Two steel channels with upright webs are the long members of a machine base, open sides facing, and this rib ties them together and keeps them square. From the rib's centre, the channels' web faces stand 314 mm to each side and their flange tips 250 mm; the channels are 180 mm high outside and 168 inside, with rounded inside bends. A deck or a column pad lies across the channels' tops and must rest on the rib too. The worst-placed rib stands under a column's front edge and takes up to 38 kN, spread along its top. It is a painted indoor base in a welding hall, and 480 ribs are needed a year.

The rib has to reach both channel webs and also carry what lies on top, so its outline has two heights. The middle, 488 mm wide, is the full 180 mm high and meets the deck; it stops 6 mm short of each flange tip. The ends are 167 mm high, slip between the flanges with 0.5 mm above and below, and butt on the webs at 628 mm overall. Their corners are cut off by 15 mm, which clears the channels' inside bends.

It is laser-cut from 6 mm S235 and welded in. Three 90 mm holes stand 160 mm apart. At an outer hole 90 x 6 mm of section is left, so half of 38 kN gives 19,000 / 540 = 35 MPa in shear.

CAD program (CadQuery, mm):

```python
"""Base rib."""

import cadquery as cq

BASE_W = 640
RAIL_H, RAIL_LEG, RAIL_T = 180, 70, 6
BASE_RIB_T, RIB_HOLE, RIB_PLAY, RIB_SNIPE = 6, 90, 0.5, 15  # a rib butts on both webs, and clears the channels' flanges and inside bends

middle = cq.Workplane("XY").rect(BASE_W - 2 * (RAIL_LEG + BASE_RIB_T), RAIL_H).extrude(BASE_RIB_T)

result = (
    cq.Workplane("XY")
    .rect(BASE_W - 2 * RAIL_T, RAIL_H - 2 * (RAIL_T + RIB_PLAY))
    .extrude(BASE_RIB_T)
    .edges("|Z")
    .chamfer(RIB_SNIPE)
    .union(middle)
    .faces(">Z")
    .workplane(origin=(0, 0, 0))
    .rarray(BASE_W / 4, 1, 3, 1)
    .hole(RIB_HOLE)
)
```
